- Job: slides out of a mobile lifting machine's base and carries one levelling foot, so that the machine can't tip.
- Guide: a horizontal steel sleeve, 42 mm wide and 62 mm high inside. All distances run from the inner stop, where the leg's inner end rests when pushed in. The sleeve's mouth is cut on a slant: its roof ends at 802 mm, its floor at 759 mm, short of the foot.
- Travel: 655 mm outward.
- Foot: M16 with an 80 mm stud, upright, entering from below. Its axis is at 785 mm pushed in and 1,440 mm pulled out. Screwed right up, it needs a stop.
- Lock: a sprung 8 mm pin enters from one side at mid-height, at 715 mm. It must hold the leg at both ends of its travel and carry no weight.
- Load: up to 3.9 kN upward at the foot, pulled out.
- Used on concrete, in cement dust; painted neighbours.
- 1,200 a year.

The foot bends the leg over 1,440 - 802 = 638 mm, which is 2.5 kN m at the sleeve's mouth. A 60 x 40 x 4 tube standing on edge has 10.3 cm³, so it sees about 240 MPa. That calls for S355 and leaves 2 mm of play in the sleeve, in width and in height.

It is sawn square at 805 mm, which leaves 20 mm beyond the foot's axis for the nut. Pulled out, 147 mm stay inside, under the sleeve's roof.

Two 11 mm holes in one side wall, 60 and 715 mm from the inner end, take the locking pin. They are 3 mm wider than the pin so that it carries no weight. They lie at mid-height and away from the mouth, where bending is greatest.

The foot's 17.5 mm hole goes through the bottom wall only. A 4 mm wall is too thin for an M16 thread, so a weld nut goes under it. The undrilled top wall stops the stud when the foot is screwed up.

The model, in FreeCAD:

```python
"""Outrigger leg."""

import FreeCAD as App
import Part
from FreeCAD import Vector

HOLE = {6: 6.6, 8: 9, 10: 10.5, 12: 13.5, 16: 17.5}  # for a screw of that size
CART = 1000
LEG = (40, 60, 4)  # w, h, wall
LEG_SLEEVE = (50, 70, 4)
LEG_OFFSET, LEG_OVERLAP = 330, 150  # from the middle of the machine's base to the leg's axis; what stays in the sleeve, before its slanted mouth takes 3 mm
LEG_TAIL = LEG_SLEEVE[0] / 2 - LEG_OFFSET
LEG_L = CART / 2 - LEG_TAIL
LEG_TRAVEL = LEG_L - LEG_OVERLAP
FOOT_X, PLUNGER_X = LEG_L - 20, LEG_L - 90  # from the tail
INDEX_HOLE, INDEX_AT = 11, (PLUNGER_X, PLUNGER_X - LEG_TRAVEL)  # pushed in and pulled out; wide, so that the pin carries no weight


def rounded_bar(w, h, length, radius):
    """Solid bar along X with rounded long edges."""
    bar = Part.makeBox(length, w, h, Vector(0, -w / 2, -h / 2))
    return bar.makeFillet(radius, [e for e in bar.Edges if e.BoundBox.XLength > length / 2])


def box_section(tube, length):
    """Cold-formed hollow section from x = 0 to length."""
    w, h, wall = tube
    outer = rounded_bar(w, h, length, 2 * wall)
    inner = rounded_bar(w - 2 * wall, h - 2 * wall, length, wall)
    return outer.cut(inner)


part = box_section(LEG, LEG_L)
for x in INDEX_AT:
    part = part.cut(Part.makeCylinder(INDEX_HOLE / 2, LEG[0], Vector(x, 0, 0), Vector(0, 1, 0)))
part = part.cut(Part.makeCylinder(HOLE[16] / 2, LEG[1], Vector(FOOT_X, 0, 0), Vector(0, 0, -1)))

result = part
Part.show(result)
```
